A track's side frame is two plates 40 mm apart. This is the one beside the hull; 200 a year, in mud. Datum: x rearward / z above ground.

M10 screws through the outer plate end here:
- arm pivots: −316, −162, −8, 146, 300 / 171
- damper tops: −249, −95, 59, 213 / 296
- tail arm: 367 / 146
- rocker: −440 / 185 and 232
- idler guides: −460, −416, and tensioner: −358, all / 270 and 320
- ties: −212 and 96 / 245, −335 / 352

M10 screws pass through to the hull at −278/305, −130/308, 100/308, 285/290, and −366, −58, 250 / 245.

Return-roller hubs, 40 mm across, sit at −222 and 153 / 375. A spanner needs access round −322 / 295. Wheel hubs, 55 mm across, cross the plate's plane and rise to 131 at their centres. The track's guide horns cross it too; their tips pass over the return rollers 29 mm from their centres. One wheel pair may carry 4 kN.

One flat plate can join all these points, so I cut it by laser from S235 and powder coat it.

It is 10 mm thick because 21 screws end in it: an M10 thread then has a full diameter of engagement, and no nuts are needed on the hull side. The arm's lever turns 4 kN at the wheels into about 6 kN at a damper's top. Even if one hole took all of that, it would bear 6,000 / (10 × 10) = 60 MPa. The seven screws that go on into the hull get plain 11 mm holes.

The outline is a beam with a finger down to each arm pivot. Between fingers the lower edge rises to z = 236, so the wheel hubs, which reach up to 131 + 27.5 = 158.5, swing at least 6 mm clear of the metal. An ear on the upper edge holds each return roller's hub in a 40.3 mm hole. Its rim has a radius of 27 mm, which leaves the track's horns only 2 mm, so it must not grow.

A window of 40 × 52 mm lets the spanner reach the tensioner. Further slots and two triangles are cut out in the same laser run. Outside corners are rounded by 6 mm.

The model, in CadQuery:

```python
"""Inner plate, drawn flat: y is the height above ground (the brief's z), and z the thickness."""

import cadquery as cq
from math import acos, atan2, cos, degrees, dist, hypot, radians, sin


def polar(r, angle):
    return r * cos(radians(angle)), r * sin(radians(angle))


def corners(x, y):
    return [(-x, -y), (x, -y), (x, y), (-x, y)]


CLEAR = {3: 3.4, 4: 4.5, 5: 5.5, 6: 6.6, 8: 9, 10: 11, 12: 13.5, 16: 18}
BAND_T = 20
LUG_H = 15
WHEEL_D = 125
WHEEL_Z = LUG_H + BAND_T + WHEEL_D / 2
IDLER = (-540, 295)
TAIL_WHEEL = (388, WHEEL_Z)
WHEEL_PITCH = 154
SPRUNG_WHEELS = [(-228 + k * WHEEL_PITCH, WHEEL_Z) for k in range(4)]
RETURN_ROLLERS = [(153, 375), (-222, 375)]
INNER_T = 10
SPACER_D = 20
ROLLER_SPIGOT = 40
ARM_LENGTH = 115
ARM_DROOP = 40
ARM_LUG = (68, 24)
DAMPER_LENGTH = 150
DAMPER_LEAN = 0
ROCKER_PIVOT = (-440, 185)
ROCKER_TAIL = 47
ARM_REACH = polar(ARM_LENGTH, -ARM_DROOP)
LUG_REACH = polar(hypot(*ARM_LUG), degrees(atan2(ARM_LUG[1], ARM_LUG[0])) - ARM_DROOP)
DAMPER_REACH = polar(DAMPER_LENGTH, 90 + DAMPER_LEAN)
PIVOTS = [(x - ARM_REACH[0], z - ARM_REACH[1]) for x, z in (*SPRUNG_WHEELS, TAIL_WHEEL)]
LUGS = [(x + LUG_REACH[0], z + LUG_REACH[1]) for x, z in PIVOTS]
DAMPER_TOPS = [(x + DAMPER_REACH[0], z + DAMPER_REACH[1]) for x, z in LUGS[:-1]]
ROCKER_STOP = (ROCKER_PIVOT[0], ROCKER_PIVOT[1] + ROCKER_TAIL)
SLIDE_H = 30
TENSION_X = -358
SPANNER_WINDOW = [(x - 322, z + IDLER[1]) for x, z in corners(20, 26)]
GUIDE_SPAN = SLIDE_H + SPACER_D
SLIDE_GUIDES = [(x, IDLER[1] + up * GUIDE_SPAN / 2) for x in (-460, -416) for up in (-1, 1)]
TENSION_BOLTS = [(TENSION_X, IDLER[1] + up * GUIDE_SPAN / 2) for up in (-1, 1)]
FINGER_ROOTS = [(x - 50, 245) for x, _ in PIVOTS]
FRAME_TIES = [*FINGER_ROOTS[1::2], (-335, 352)]
FRAME_MOUNTS = [(-278, 305), (-130, 308), (100, 308), (285, 290), *FINGER_ROOTS[::2]]  # two rows of bosses on the hull take the wheels' side loads
FRAME_SPACERS = [*PIVOTS, *DAMPER_TOPS, ROCKER_PIVOT, ROCKER_STOP, *SLIDE_GUIDES, *FRAME_TIES]
FRAME_SCREWS = [*FRAME_SPACERS, *TENSION_BOLTS, LUGS[-1]]


def outline(points, radius):
    """A polygonal plate with its corners rounded."""
    return cq.Workplane("XY").polyline(points).close().extrude(INNER_T).edges("|Z").fillet(radius)


def wraps(wheels):
    """For each wheel (x, y, r) in a band that runs anticlockwise: the angles at which the band meets and leaves it."""
    leave = [degrees(atan2(b[1] - a[1], b[0] - a[0]) - acos((a[2] - b[2]) / dist(a[:2], b[:2]))) for a, b in zip(wheels, [*wheels[1:], wheels[0]])]
    return [(meet, meet + (end - meet) % 360) for meet, end in zip([leave[-1], *leave], leave)]


def band(wheels):
    """A plate that fills a taut band round the wheels."""
    arcs = []
    for (x, y, r), (a0, a1) in zip(wheels, wraps(wheels)):
        reaches = [polar(r, a) for a in (a0, (a0 + a1) / 2, a1)]
        arcs.append([(x + dx, y + dy) for dx, dy in reaches])
    path = cq.Workplane("XY").moveTo(*arcs[0][0]).threePointArc(*arcs[0][1:])
    for start, middle, end in arcs[1:]:
        path = path.lineTo(*start).threePointArc(middle, end)
    return path.close().extrude(INNER_T)


def side_plate():
    """A beam with an ear for each return roller and a slotted finger for each arm."""
    top = [(-480, 335), (-440, 356), (-325, 368), (-295, 354), (-30, 354), (-15, 366), (15, 366), (30, 354), (300, 354), (356, 322)]
    (tail_x, tail_z), (lug_x, lug_z) = PIVOTS[-1], LUGS[-1]
    bottom = [(356, 205), (lug_x + 14, lug_z + 2), (lug_x + 8, lug_z - 15), (lug_x - 16, lug_z - 15), (tail_x - 22, tail_z - 17), (tail_x - 90, 236)]
    for x, z in PIVOTS[-2::-1]:
        bottom += [(x + 2, 236), (x + 22, z + 2), (x + 12, z - 17), (x - 22, z - 17), (x - 90, 236)]
    bottom += [(ROCKER_PIVOT[0] + 18, 168), (ROCKER_PIVOT[0] - 18, 168), (-480, 220)]
    plate = outline(top + bottom, radius=6)
    for x, z in RETURN_ROLLERS:
        plate = plate.union(band([(x, z, 27), (x - 35, z - 40, 10), (x + 35, z - 40, 10)]))
    for x in (145, 245):
        plate = plate.cut(outline([(x - 26, 333), (x, 300), (x + 26, 333)], radius=5))
    plate = plate.cut(outline(SPANNER_WINDOW, radius=6))
    return (
        plate
        .pushPoints([(x - 36, z + 28) for x, z in PIVOTS]).slot2D(38, 11, -50).cutBlind(INNER_T)
        .pushPoints([(-182, 292), (-30, 292)]).slot2D(52, 18, 35).cutBlind(INNER_T)
        .pushPoints(RETURN_ROLLERS).circle(ROLLER_SPIGOT / 2 + 0.15).cutBlind(INNER_T)
    )


result = (
    side_plate()
    .pushPoints(FRAME_SCREWS).circle(10 / 2).cutBlind(INNER_T)
    .pushPoints(FRAME_MOUNTS).circle(CLEAR[10] / 2).cutBlind(INNER_T)
)
```
